We hang a motorcycle's brake cylinder on a 5 mm aluminium sheet by its two lugs, and I need the post that goes through each lug. Zero is the sheet's face on the cylinder side.

The sheet has a reamed 9 mm hole; the post goes in from the far side and must stay put while the cylinder is off. The lug lies against the sheet, is 22 mm thick and has a 9 mm hole. The lugs are 49 mm apart, give or take a few tenths. An M6 × 16 screw with a 1.6 mm washer must clamp the lug from its free side.

Each post may carry 1,200 N sideways at the lug's mid-thickness. The rider's heel touches the far side of the sheet. Wet, salty surroundings. 800 a year, two per kit.

I make it a sleeve nut of cold-drawn stainless 303, turned and passivated. Plating would alter the press fit.

The seat is 9.03 mm across for a press in the 9 mm hole, with a short taper to lead it in. Beyond the sheet the shank is 8.5 mm, so each lug has 0.5 mm of play to absorb pitch error. It stands 21.5 mm out, half a millimetre short of the lug, so the screw clamps the lug and not the post.

At the sheet's face, 1,200 N × 11 mm / 60 mm³ gives about 220 MPa. Annealed bar would have little margin, hence cold-drawn. The M6 thread is 17 mm deep and its core hole stops 2.5 mm before that face, which leaves the most loaded section solid.

The head is only 3 mm high because of the heel, 14 mm across, with 12 mm flats for a spanner.

The part in FreeCAD (millimetres):

```python
"""Cylinder post. Its head bears on the far face of the sheet (the guard) at z = 0; the brief's zero, the face on the cylinder side, is at z = 5."""

import math
import FreeCAD as App
import Part
from FreeCAD import Vector

PITCH = {6: 1, 8: 1.25, 10: 1.5}
EDGE = 0.5  # chamfer of turned ends
GUARD_T = 5
CYLINDER_LUG_T = 22
CYLINDER_LUG_HOLE = 9
CYLINDER_POST_D, CYLINDER_POST_L, CYLINDER_SEAT_D, CYLINDER_THREAD = CYLINDER_LUG_HOLE - 0.5, CYLINDER_LUG_T - 0.5, CYLINDER_LUG_HOLE + 0.03, 17
CYLINDER_HEAD_D, CYLINDER_HEAD, CYLINDER_FLATS = 14, 3, 12


def core_hole(d, pitch=None):
    return math.ceil((d - (pitch or PITCH[d])) * 10) / 10


def tapped(part, top, d, depth, pitch=None):
    """The room of a blind tapped hole that runs down from the top: the thread, and two pitches of core hole beyond."""
    core_depth = depth + 2 * (pitch or PITCH[d])
    thread = Part.makeCylinder(d / 2, depth, Vector(0, 0, top - depth))
    core = Part.makeCylinder(core_hole(d, pitch) / 2, core_depth, Vector(0, 0, top - core_depth))
    return part.cut(thread.fuse(core))


def flats(across, start, length):
    """Two spanner flats, facing along y."""
    return Part.makeCompound([
        Part.makeBox(40, 10, length, Vector(-20, y, start))
        for y in (-across / 2 - 10, across / 2)
    ])


head = Part.makeCone(
    CYLINDER_HEAD_D / 2 - EDGE, CYLINDER_HEAD_D / 2, EDGE, Vector(0, 0, -CYLINDER_HEAD)
).fuse(
    Part.makeCylinder(CYLINDER_HEAD_D / 2, CYLINDER_HEAD - EDGE, Vector(0, 0, EDGE - CYLINDER_HEAD))
).cut(flats(CYLINDER_FLATS, -CYLINDER_HEAD, CYLINDER_HEAD))

shank = Part.makeCylinder(CYLINDER_SEAT_D / 2, GUARD_T - EDGE).multiFuse([
    Part.makeCone(CYLINDER_SEAT_D / 2, CYLINDER_POST_D / 2, EDGE, Vector(0, 0, GUARD_T - EDGE)),
    Part.makeCylinder(CYLINDER_POST_D / 2, CYLINDER_POST_L, Vector(0, 0, GUARD_T)),
])

post = tapped(head.fuse(shank), GUARD_T + CYLINDER_POST_L, 6, CYLINDER_THREAD).removeSplitter()

result = post
Part.show(result)
```
